A toy robot's head turns by hand, 30 degrees each way, and must stay on under a 69 N pull. You are designing the piece between head and trunk.

Take the top of the trunk's neck plate as zero. The plate is 3 mm thick with a 14.7 mm bore, and closes round the neck in two halves. A rubber ring, 13 mm inside and 1 mm thick, gives the friction. Under the plate, on the left, two stop faces lie 3 mm beyond lines drawn through the axis at 30 degrees to the left-right line. They start 9.6 mm from the axis and reach 2 mm below the plate.

The head's floor lies from 1.5 to 2.7 mm up, with a 14.5 mm hole, and also closes in two halves. A boss, part of the head, crosses the axis from front to back, 4.5 mm up; it tapers from 4.9 mm across at the front of the neck to 4.6 mm at the back.

Four leads of 0.9 mm pass through. Before the head closes, so does their plug, 7.5 x 3.4 mm. A rubber clamp, 11.3 mm across and 3 mm thick, is then pressed into the neck from below and grips the leads. We need 100,000 a year.

Both neighbours close round the neck in halves, so it can be one piece with flanges that neither can pass. It is ABS, injection moulded and parted through its axis, with a sliding core for the bore.

The journal is 14.4 mm, for 0.3 mm of play in the plate. A groove 13 mm across holds the ring, whose outside of 15 mm is squeezed by the 14.7 mm bore. A 21 mm collar above leaves 0.05 mm to the plate at the journal and 0.2 mm at its rim; an 18.6 mm flange below leaves 0.2 mm at the journal. A lug 6 mm wide on the lower flange meets the stops.

Two hooks lie on the head's floor, opposite the collar. Under 69 N each takes 34.5 N about 1.7 mm out: 59 / 3.1 = 19 MPa, half of what ABS bears. The head's boss goes through a cross hole that tapers with it, from 5.1 to 4.8 mm, and turns the neck with the head.

The bore, about 11 mm, passes the plug, squeezes the clamp by 0.3 mm, and leaves about 3 mm beside the boss for the leads.

The part in CadQuery (millimetres):

```python
"""Neck. z = 0 lies 21 mm above the top of the trunk's neck plate; x points to the robot's left, y to its back."""

import math
import cadquery as cq

CORE_DRAFT = 0.6  # bosses, ribs and bores
SMALL_BOSS = 4.6
PEG_D, PEG_BORE = 14.4, 11
O_RING_BORE = 13
O_RING_GROOVE = 1.4
HEAD_Z = 256
HEAD_SCREWS = ((0, 19.4, 0), (0, -16.5, 8))  # x, z, y of the joint
NECK_TOP, NECK_BEARING, NECK_LUG, NECK_HOOK = 235, 3, (12.5, 3), (10.5, 3)  # lug and hooks: reach, half width


def post(start, direction, length, d, draft):
    """A round post or hole, d across at its start; it widens toward its end by the draft."""
    end_radius = d / 2 + length * math.tan(math.radians(draft))
    return cq.Workplane(obj=cq.Solid.makeCone(d / 2, end_radius, length, cq.Vector(*start), cq.Vector(*direction)))


def ring_groove(z):
    """The corners of an O-ring's groove in a peg, from the top down."""
    return (
        (PEG_D / 2, z + O_RING_GROOVE / 2),
        (O_RING_BORE / 2, z + O_RING_GROOVE / 2 - 0.05),
        (O_RING_BORE / 2, z - O_RING_GROOVE / 2 + 0.05),
        (PEG_D / 2, z - O_RING_GROOVE / 2),
    )


def stop_lug(reach, half_width, low, high):
    """A lug on the +x side of a peg's flange."""
    inner = PEG_BORE / 2 + 0.4
    corner = math.sqrt(reach**2 - half_width**2)
    return (
        cq.Workplane("XY", origin=(0, 0, low))
        .moveTo(inner, -half_width)
        .lineTo(corner, -half_width)
        .threePointArc((reach, 0), (corner, half_width))
        .lineTo(inner, half_width)
        .close()
        .extrude(high - low)
    )


NECK_PLATE = NECK_TOP + 1.4 - HEAD_Z  # the collar's top, 0.1 under the head's floor


def neck_bore():
    return post((0, 0, -30), (0, 0, 1), 40, PEG_BORE - 0.2, CORE_DRAFT)


def make_neck():
    """The head's lower screw boss goes through it, and its hooks lie on the head's floor; its groove turns between the trunk's shells"""
    top, r = NECK_TOP - HEAD_Z, PEG_D / 2
    under = top - NECK_BEARING - 0.2
    _, z, _ = HEAD_SCREWS[1]
    hook = stop_lug(*NECK_HOOK, NECK_PLATE + 1.45, NECK_PLATE + 3.2)
    journal = ((r, top + 0.05), *ring_groove(top - NECK_BEARING / 2), (r, under))
    profile = [
        (0, z + 4.5),
        (5, z + 4.5),
        (r - 0.4, z + 4.4),
        (r, z + 4),
        (r, NECK_PLATE),
        (10.5, NECK_PLATE - 0.15),
        (10.5, top + 0.2),
        *journal,
        (9.3, under - 0.1),
        (9.3, under - 1.4),
        (5, under - 1.65),
        (0, under - 1.65),
    ]
    return (
        cq.Workplane("XZ")
        .polyline(profile)
        .close()
        .revolve(360, (0, 0, 0), (0, 1, 0))
        .rotate((0, 0, 0), (0, 0, 1), 45)  # keeps the seam clear of the lugs and the screw boss
        .union(stop_lug(*NECK_LUG, under - 1.35, under - 0.15))
        .union(hook)
        .union(hook.mirror("YZ"))
        .cut(neck_bore())
        .cut(post((0, 10, z), (0, -1, 0), 20, SMALL_BOSS + 0.15, CORE_DRAFT))
    )


result = make_neck()
```
